When a robot's elbow folds fully, a flat rubber stop takes the blow, but the only place for it is the outside of a round drum; this piece gives it a flat seat. The drum is 120 mm in diameter, with two M4 threads 32 mm apart along its length, right through its 5 mm wall into the motor's room; the stop is 22 mm wide round the drum and 70 long, with holes to match for M4 screws 10 mm long, whose heads bear on 2.5 mm of it, and its back should lie 62 to 65 mm from the drum's axis. It is pressed on with up to 4.3 kN, lives outdoors, and 60 are wanted a year.

Spread over 22 × 70 mm, 4.3 kN is only 2.8 MPa, so strength decides nothing. What matters is that the piece can't rock on the drum and that the screws still reach well into their threads. I make it thin, with its seat 63 mm from the axis: 3 mm thick in the middle and 4 at the long edges. Of each screw's 10 mm, 2.5 lie in the stop and 3 in this piece, which leaves 4.5 in the drum's 5 mm wall. Thread compound locks the screws and keeps water out of the motor's room.

The underside is milled to the drum's 60 mm radius and bears over its whole area. The outline is 22 × 70 mm, like the stop's, so no ledge runs along it to catch dirt. Two 4.5 mm holes let the stop's screws run through into the drum and clamp all three together. I choose 6061 because it machines cleanly and takes paint. The saddle is milled first, then the flat.

The model, in FreeCAD:

```python
"""Plinth. Saddles the motor drum under the elbow's pad. z = 0 is the drum's axis."""

import FreeCAD as App
import Part
from FreeCAD import Vector

CLEARANCE = {2: 2.4, 2.5: 2.9, 3: 3.4, 4: 4.5, 5: 5.5, 6: 6.6, 8: 9, 10: 11}
FLAT_PAD = {"length": 22, "width": 70}
PAD_HOLES = 32
ELBOW_DRUM = {"od": 120}
PLINTH = {"top": 63}

length, width = FLAT_PAD["length"], FLAT_PAD["width"]
top = PLINTH["top"]

plinth = Part.makeBox(length, width, 8, Vector(-length / 2, -width / 2, top - 8))
drum = Part.makeCylinder(ELBOW_DRUM["od"] / 2, width, Vector(0, -width / 2, 0), Vector(0, 1, 0))
plinth = plinth.cut(drum)

# Clearance holes
for y in (-1, 1):
    plinth = plinth.cut(Part.makeCylinder(CLEARANCE[4] / 2, 8, Vector(0, y * PAD_HOLES / 2, top - 8)))

result = plinth
Part.show(result)
```
